- Closes the floor of a small robot's cast base and carries a circuit board inside it.
- Datum: the robot's vertical axis and the table face; x runs to the rear.
- Recess in the base's underside: x −41 to 103, y ±38, corner radius 12, 4.5 mm deep. The base stands flat on the table, so nothing may hang below the recess.
- Opening to be covered: x −30 to 92, y ±27.
- M4 threads in the recess's roof at x −18 and 88, y ±32.5; button heads are 2.2 mm high.
- Board: 48 mm square, centred on x 64, y 0, with M3 fixing holes on a 39 mm square. It needs at least 6 mm of air under it, and must come out together with the floor.
- Indoors, dripping water; no load but the board.
- 500 a year.

The part is a flat lid, so I cut it by laser from 1.5 mm DC01 and zinc it against damp. Thickness is settled by the recess: 4.5 − 1.5 leaves 3 mm for screw heads of 2.2 mm. A 2.5 mm sheet would leave 2 mm, and the base would rock on its screws.

The outline is 143 × 75 mm with 12 mm corners, which leaves 0.5 mm all round in the recess. Four 4.5 mm holes take the M4 screws.

The board stands on four clinched M3 standoffs, so no screw head for it shows underneath, and board and plate come out as one. Their holes, 4.2 mm on the 39 mm square, are drilled after cutting, to the close size that clinching needs. Steel is soft enough here to flow round the standoffs.

The part in build123d (millimetres):

```python
"""Bottom plate. x and y run from the robot's axis; z = 0 is the plate's underside, 3 mm above the table."""

from functools import cache
from typing import NamedTuple
from build123d import *

LEAD_IN = 0.5
PITCH = {3: 0.5, 4: 0.7, 8: 1.25}
CLEAR = {3: 3.4, 4: 4.5}
CLINCH_HOLE = 4.2
GROOVE_W = 2
FLOOR_RECESS = (-41, 103, 38, 12)
BOTTOM_T = 1.5
BOTTOM_SCREWS = [(x, y) for x in (-18, 88) for y in (-32.5, 32.5)]
BOARD_X = 64
BOARD_PITCH = 39
UP = (0, 0, 1)


def grid(w, h):
    return [(x * w / 2, y * h / 2) for x in (-1, 1) for y in (-1, 1)]


def level(points, z, centre=(0, 0)):
    return [(centre[0] + x, centre[1] + y, z) for x, y in points]


def polygon(points):
    return Face(Wire.make_polygon(points))


def chamfered(points):
    """The corners of a profile; a third number breaks that corner by so much."""
    corners = []
    for before, here, after in zip([points[-1], *points], points, [*points[1:], points[0]]):
        p = Vector(*here[:2])
        corners += [tuple(p + (Vector(*q[:2]) - p).normalized() * here[2])[:2] for q in (before, after)] if len(here) > 2 else [here]
    return corners


def section(points):
    """Half the section of a round piece, from (radius, z)."""
    return polygon([(r, 0, z) for r, z in chamfered(points)])


def tube(bore, outside, low, high, edge=()):
    return [(bore / 2, low, *edge), (outside / 2, low, *edge), (outside / 2, high, *edge), (bore / 2, high, *edge)]


def rounded(x0, x1, half, corner):
    face = polygon([(x0, -half), (x1, -half), (x1, half), (x0, half)])
    return face.fillet_2d(corner, face.vertices())


class Holes(NamedTuple):
    """Like holes. kind: drill, tap, ream, pocket (milled), bore (H7, with a lead-in) or groove (for an O-ring of bore d)."""
    at: list
    kind: str
    d: float
    depth: float
    out: tuple = UP  # the way they open
    through: bool = False
    sink: float = 0  # diameter of a countersink
    pilot: float = 0  # depth of the tap drill, where it runs on

    @property
    def drilled(self):
        return self.pilot or self.depth + (0 if self.through or self.kind != "tap" else 3 * PITCH[self.d])

    def profile(self):
        r, sink = self.d / 2, self.sink / 2 or (self.d / 2 + LEAD_IN) * (self.kind == "bore")
        if self.kind == "groove":
            return tube(self.d, self.d + 2 * GROOVE_W, -self.depth, 0)
        mouth = [(0, 1), (sink + 1, 1), (r, r - sink)] if sink else [(0, 0), (r, 0)]
        core = [(r - PITCH[self.d] / 2, -self.depth), (r - PITCH[self.d] / 2, -self.drilled)] if self.drilled > self.depth else []
        return [*mouth, (r, -self.depth), *core, (0, -self.drilled)]

    def seats(self, above=0):
        return [Plane(p, z_dir=self.out).offset(above).location for p in self.at]


def cut(*groups):
    """Takes holes out of the part that is being built."""
    for holes in groups:
        with Locations(*holes.seats()):
            add(Solid.revolve(section(holes.profile()), 360, Axis.Z), mode=Mode.SUBTRACT)


def plate(outline, thickness, *holes):
    with BuildPart() as piece:
        extrude(outline, thickness, dir=UP)
        cut(*holes)
    return piece.part


BOARD_HOLES = [(BOARD_X + x, y) for x, y in grid(BOARD_PITCH, BOARD_PITCH)]


@cache
def bottom_blank():
    x0, x1, half, corner = FLOOR_RECESS
    with BuildSketch() as blank:
        add(rounded(x0 + 0.5, x1 - 0.5, half - 0.5, corner))
        with Locations(*BOTTOM_SCREWS):
            Circle(CLEAR[4] / 2, mode=Mode.SUBTRACT)
    return blank.face()


BOTTOM_HOLES = {"standoffs": Holes(level(BOARD_HOLES, BOTTOM_T), "drill", CLINCH_HOLE, BOTTOM_T, through=True)}

result = plate(bottom_blank(), BOTTOM_T, *BOTTOM_HOLES.values())
```
